- Purpose: anchors the inner end of a fine hairspring to a gauge's pointer spindle.
- Spindle: brass, with a seat 2.73 mm in diameter and 1 mm long. The seat ends at a shoulder and is reached over a 2.68 mm pilot.
- Spring: bronze strip, 0.1 mm thick and 0.3 mm high. Its straight inner leg runs parallel to a radius, with its centreline 0.35 mm to one side of the spindle's axis. It then bends into a first turn of 4.4 mm radius.
- Torque: up to 0.07 N mm, always the same way; neither joint may slip.
- Room: stay inside the first turn.
- Surroundings: glycerine, -10 to 50 °C.
- Quantity: 20,000 a year.

Solder holds so fine a strip without a further piece, and the collet has to offer it a wall to lie against. A disc of 7 mm, stamped from 1 mm brass C260, has a notch 0.9 mm wide cut in from its rim. One wall of the notch lies 0.3 mm from the centreline, exactly at the face of the spring's leg. The rest of the notch takes the solder.

The notch goes 1.3 mm deep and leaves 0.9 mm of brass before the bore. Its outer corners are rounded to 0.35 mm. The disc's rim stays 0.85 mm inside the first turn of the spring.

The bore is reamed to 2.7 mm after stamping. That makes a press fit of 0.03 mm on the spindle, enough for so small a torque.

CAD program (FreeCAD, mm):

```python
"""Collet. The hairspring's inner leg lies against the wall of the notch, which is filled with solder."""

import FreeCAD as App
import Part
from FreeCAD import Vector

SEAT_D = 2.7
HAIR_T = 0.1
HAIR_BEND = 0.35
COLLET_D, COLLET_T, NOTCH = 7, 1, 0.9

# The seam is turned to -x, clear of the notch and its rounded mouth
collet = Part.makeCylinder(COLLET_D / 2, COLLET_T)
collet.rotate(Vector(0, 0, 0), Vector(0, 0, 1), 180)

notch_x = COLLET_D / 2 - NOTCH
notch_y = (HAIR_T - NOTCH) / 2 - HAIR_BEND
notch = Part.makeBox(2 * NOTCH, NOTCH, COLLET_T, Vector(notch_x, notch_y - NOTCH / 2, 0))
notch = notch.fuse(Part.makeCylinder(NOTCH / 2, COLLET_T, Vector(notch_x, notch_y, 0))).removeSplitter()
collet = collet.cut(notch)

# Upright edges at the mouth of the notch
mouth = [e for e in collet.Edges if e.BoundBox.XMin > COLLET_D / 2 - NOTCH / 2]
collet = collet.makeFillet(HAIR_BEND, mouth)

collet = collet.cut(Part.makeCylinder(SEAT_D / 2, COLLET_T))

result = collet
Part.show(result)
```
